Under a gantry's lifting mast hangs an open cage with the drive that turns the gripper. Design the plate that joins the two.

Measure from the mast's axis. The mast ends in a 45 x 90 mm face, long side fore and aft, with two M8 threads, 24 mm deep, 22.5 mm before and behind the axis. The cage has four posts, 45 mm square, centred 67.5 mm from the axis in both directions, each with an M8 thread in its top end.

A 10 mm air hose and a 6 mm cable come down together behind the mast, 68 mm from its axis, and must not chafe.

If the brakes alone stop the mast, the cage pulls down with about 1.4 kN. A hard sideways stop tips it with 70 N m. Yearly need: 20.

The posts' outer faces make a 180 mm square, so the plate is that square, laser cut from 10 mm 6061-T6. Six 9 mm holes match the threads: two screws go up into the mast, four go down into the posts. An M8 x 25 screw then keeps 15 mm of thread in the soft profile.

The plate hangs on two screw heads on the mast's middle line and bends there, 67.5 mm inside the posts. The pull gives 700 N x 67.5 mm = 47 N m, and tipping adds 70 / 2 = 35 N m. Less its holes, the section is 136 x 10 mm and carries the sum at 36 MPa.

A 26 mm hole behind the mast takes a rubber grommet with a 20 mm bore, enough for hose and cable side by side. It leaves 9 mm of metal to the rear edge.

The part in OpenSCAD (millimetres):

```openscad
// Cage plate.

$fn = 96;

GRID = 45;
HALF = GRID / 2;
CLEAR = 9;  // clearance hole of M8
CAGE = 180;
CAGE_PLATE = 10;

CAGE_CORNERS = [for (a = [-1, 1], b = [-1, 1]) [a * 3 * HALF, b * 3 * HALF]];
CAGE_HOLES = concat(CAGE_CORNERS, [[0, -HALF], [0, HALF]]);
CABLE_HOLE = [0, 68, 26];  // x, y, diameter

linear_extrude(CAGE_PLATE)
    difference() {
        square(CAGE, center = true);
        for (p = CAGE_HOLES)
            translate(p) circle(d = CLEAR);
        translate([CABLE_HOLE[0], CABLE_HOLE[1]]) circle(d = CABLE_HOLE[2]);
    }
```
